- Base of a finger-locking exoskeleton, worn on the back of the hand. It carries four finger mounts, a circuit board and a battery. 20 a year.
- Datum: middle of the front edge, 2.5 mm above the skin; x toward the elbow, y toward the little finger, z up. The skin is arched across the hand at radius 107.5.
- Mounts: 12 mm round feet at (11, −31.5, 0.1), (11, −9.5, 4.3), (11, 12.5, 4.0) and (7, 34.5, −0.9), leaning −13, 2, 9 and 17° toward the little finger. Each swivels on a 5 mm spigot, 2.2 long, held from below by an 8 mm washer and an M2 nut. Discs of 10.2 × 0.8 close the underside.
- Worst tipping moment on a mount: 0.78 N m.
- Board: flat foam, 24 × 42, centred at (35, 2.5), underside at z = 0.2.
- Straps, 10 × 0.7: at (26, ±38), and at 45° at (53, ±30).
- Smooth against sweaty skin, and light.

The plate has to follow an arched hand and also offer four seats that lean in different directions. At 20 a year that suits a resin print, stood on its front edge so that no support marks the skin side or the seats.

The shell is 2.5 mm thick. Round bosses rise to the seats, and a 4.5 mm ear widens the front corner, because the little finger's seat reaches y = 40.2, past the 38 mm edge.

In each seat a 2 mm ledge with a 5.4 mm hole takes the spigot. The spigot is 2.2 long, so the mount keeps 0.2 of play and can turn. The tipping moment bears on the foot's front edge and the washer's back edge: 780 / (6 + 4) = 78 N on each. An 8.6 mm recess takes washer and nut, and a shallow 10.4 mm step takes the closing disc flush.

Two flat-topped ribs, 1.6 wide, carry the foam. Between and behind them the plate is pocketed to a 0.8 floor to save mass. The strap slots are 12 × 2, behind 3 mm bars.

The model, in FreeCAD:

```python
"""Hand plate."""

import math

import FreeCAD as App
import Part
from FreeCAD import Vector

PLATE_L, PLATE_W, PLATE_T, PLATE_ARCH = 61, 76, 2.5, 110
PLATE_CUT, PLATE_CORNER, PLATE_EDGE = 16, 2, 0.6
EAR_L, EAR_W, EAR_RUN_OUT = 15, 4.5, 4  # the front corner that carries the little finger's seat
LAND_X, LAND_L, LAND_W, LAND_Z, LAND_RIB = 35, 24, 42, 0.2, 1.6  # two flat-topped ribs under the board
SLOT_L, SLOT_W, SLOT_BAR, SLOT_X, SLOT_CORNER = 12, 2, 3, 26, 0.8
POCKET_FLOOR, POCKET_W, POCKET_CORNER = 0.8, 46, 4  # under the board the plate is thinned from above, between the ribs and behind them
BACK_POCKET_Y, BACK_POCKET_L, BACK_POCKET_W = -6.5, 8.5, 19
SEAT_D, SEAT_RISE = 12, 4.7
SPIGOT_D, LEDGE_T, RECESS_D = 5, 2, 8.6
CAP_D = 10.2
CAP_T = 0.8
PRINT_PLAY, GLUE_GAP = 0.2, 0.1  # a side
LEAD_IN = 0.3
BOARD_Y = 2.5
SEAT_X, FIRST_SEAT, SEAT_PITCH, LITTLE_SEAT_X = 11, -31.5, 22, 7
# each finger: swivel, lean
INDEX = ((SEAT_X, FIRST_SEAT), -13)
MIDDLE = ((SEAT_X, FIRST_SEAT + SEAT_PITCH), 2)
RING = ((SEAT_X, FIRST_SEAT + 2 * SEAT_PITCH), 9)
LITTLE = ((LITTLE_SEAT_X, FIRST_SEAT + 3 * SEAT_PITCH), 17)
FINGERS = [INDEX, MIDDLE, RING, LITTLE]

X_AXIS, Y_AXIS, Z_AXIS = Vector(1, 0, 0), Vector(0, 1, 0), Vector(0, 0, 1)


def arch_z(y):
    return math.sqrt(PLATE_ARCH**2 - y**2) - PLATE_ARCH


def placed(shape, placement):
    return shape.transformed(placement.toMatrix())


def barrel(radius, length):
    """A cylinder about the arch's axis, from x = 0, with its seam at the bottom."""
    return placed(Part.makeCylinder(radius, length), App.Placement(Vector(0, 0, -PLATE_ARCH), App.Rotation(Y_AXIS, 90)))


def hanging_cylinder(radius, height, top=0):
    return Part.makeCylinder(radius, height, Vector(0, 0, top - height))


def rounded_block(length, width, corner, depth):
    """A block with rounded upright edges, centred on the origin, depth up and down."""
    block = Part.makeBox(length, width, 2 * depth, Vector(-length / 2, -width / 2, -depth))
    return block.makeFillet(corner, [e for e in block.Edges if e.BoundBox.ZLength > depth])


def seat(f):
    """A swivel's seat on the plate."""
    (x, y), lean = f
    return App.Placement(Vector(x, y, arch_z(y) + SEAT_RISE), App.Rotation(X_AXIS, -lean))


def strap_edge(side, corner):
    """On the plate's top, in the middle of an edge that takes a strap: X along the edge, Y outward or inward, Z up.
    side: -1 the thumb's, 1 the little finger's; corner: the cut corner at the wrist."""
    x, y = (PLATE_L - PLATE_CUT / 2, side * (PLATE_W - PLATE_CUT) / 2) if corner else (SLOT_X, side * PLATE_W / 2)
    tilt = App.Rotation(X_AXIS, -math.degrees(math.asin(y / PLATE_ARCH)))
    return App.Placement(Vector(x, y, arch_z(y)), tilt * App.Rotation(Z_AXIS, -45 * side if corner else 0))


def cap_seat(f):
    """Where a swivel's axis meets the plate's skin side."""
    top = seat(f).Base + Vector(0, 0, PLATE_ARCH)
    lean = math.radians(f[1])
    off = math.atan2(top.y, top.z) - lean
    turn = lean + math.asin(math.hypot(top.y, top.z) * math.sin(off) / (PLATE_ARCH - PLATE_T))
    swing = App.Placement(Vector(top.x, 0, -PLATE_ARCH), App.Rotation(X_AXIS, -math.degrees(turn)))
    return swing * App.Placement(Vector(0, 0, PLATE_ARCH - PLATE_T), App.Rotation())


def plate_pockets():
    front = rounded_block(LAND_L - 2 * LAND_RIB, POCKET_W, POCKET_CORNER, PLATE_CUT)
    front = front.translated(Vector(LAND_X, 0, 0))
    back = rounded_block(BACK_POCKET_L, BACK_POCKET_W, POCKET_CORNER, PLATE_CUT)
    back = back.translated(Vector(LAND_X + (LAND_L + BACK_POCKET_L) / 2, BACK_POCKET_Y, 0))
    floor = barrel(PLATE_ARCH - PLATE_T + POCKET_FLOOR, PLATE_L)
    return [front.cut(floor), back.cut(floor)]


half = PLATE_W / 2
points = [(0, -half), (PLATE_L - PLATE_CUT, -half), (PLATE_L, PLATE_CUT - half), (PLATE_L, half - PLATE_CUT), (PLATE_L - PLATE_CUT, half),
          (EAR_L + EAR_RUN_OUT, half), (EAR_L, half + EAR_W), (0, half + EAR_W)]
outline = Part.Face(Part.makePolygon([Vector(x, y, -PLATE_CUT) for x, y in points + points[:1]]))
outline = outline.extrude(Vector(0, 0, 2 * PLATE_CUT))
outline = outline.makeFillet(PLATE_CORNER, [e for e in outline.Edges if e.BoundBox.ZLength > PLATE_CUT])

plate = barrel(PLATE_ARCH, PLATE_L + 1).cut(barrel(PLATE_ARCH - PLATE_T, PLATE_L + 1)).common(outline)
skins = sorted(plate.Faces, key=lambda face: face.Area)[-2:]
plate = plate.makeFillet(PLATE_EDGE, [e for face in skins for e in face.Edges])

# the ribs and seats are rooted halfway into the plate
core = barrel(PLATE_ARCH - PLATE_T / 2, PLATE_L)
for side in (-1, 1):
    x = LAND_X + side * (LAND_L - LAND_RIB) / 2
    rib = Part.makeBox(LAND_RIB, LAND_W, PLATE_CUT, Vector(x - LAND_RIB / 2, BOARD_Y - LAND_W / 2, LAND_Z - PLATE_CUT))
    plate = plate.fuse(rib.cut(core))
plate = plate.removeSplitter()
for pocket in plate_pockets():
    plate = plate.cut(pocket)
for f in FINGERS:
    post = placed(hanging_cylinder(SEAT_D / 2, SEAT_RISE + PLATE_T + 1), seat(f))
    plate = plate.fuse(post.cut(core))
plate = plate.removeSplitter()

for side in (-1, 1):
    for corner in (False, True):
        inward = App.Placement(Vector(0, -side * (SLOT_BAR + SLOT_W / 2), 0), App.Rotation())
        slot = rounded_block(SLOT_L, SLOT_W, SLOT_CORNER, 2 * PLATE_T)
        plate = plate.cut(placed(slot, strap_edge(side, corner) * inward))

bore = SPIGOT_D / 2 + PRINT_PLAY
for f in FINGERS:
    plate = plate.cut(placed(hanging_cylinder(bore, LEDGE_T), seat(f)))
    plate = plate.cut(placed(Part.makeCone(bore, bore + LEAD_IN, LEAD_IN, Vector(0, 0, -LEAD_IN)), seat(f)))
    plate = plate.cut(placed(hanging_cylinder(RECESS_D / 2, 4 * PLATE_T, -LEDGE_T), seat(f)))
    plate = plate.cut(placed(hanging_cylinder(CAP_D / 2 + GLUE_GAP, 2 * CAP_T, CAP_T), cap_seat(f)))

result = plate.removeSplitter()
Part.show(result)
```
